Two gears in a micro servo spin freely on one fixed axle, which is this part. Measured up from the floor of its lower seat, that seat is a blind 1.12 mm hole, 3.4 mm deep, in plastic. The upper seat is a blind 1.13 mm hole from 11.5 to 13.2 mm, in a cover that is lowered on last.

The sintered steel gears, at about 30 HRC, have 1.15 mm bores and fill the space between. The lower one turns at up to 6,300 rpm in a film of grease. The upper one loads the axle sideways with 38 N at a height of 10.2 mm when the servo stalls. The axle must stay put without any other fastening; 300,000 a year are required.

A plain cylinder of 1.13 mm answers all three bores: 0.01 mm tight in the lower seat, size on size in the upper one, and 0.02 mm free in the gears. At 13 mm long it leaves 0.2 mm above its end, so the cover always closes. Shut in between two blind seats, it cannot creep out.

With both ends held, 38 N at 1.3 mm from the upper seat bends it with 38 x 1.3 x 6.8 / 8.1 = 41 N mm, or about 290 MPa. Bearing steel hardened to 60 HRC carries that easily. It is also much harder than the gears, so the pin keeps its size.

It is cut from wire, hardened and ground in through feed, which suits a part with no shoulders. Both ends have the same 0.1 mm chamfer, so it can go in either way up.

CAD program (OpenSCAD, mm):

```openscad
// Gear pin.

$fn = 96;

running_play = 0.02;  // of the ground pin in the gears' reamed bores
pin_bore = 1.15;
pin_d = pin_bore - running_play;
pin_l = 13;
pin_chamfer = 0.1;

module pin() {
    rotate_extrude()
        polygon([
            [0, 0],
            [pin_d / 2 - pin_chamfer, 0],
            [pin_d / 2, pin_chamfer],
            [pin_d / 2, pin_l - pin_chamfer],
            [pin_d / 2 - pin_chamfer, pin_l],
            [0, pin_l]
        ]);
}

pin();
```
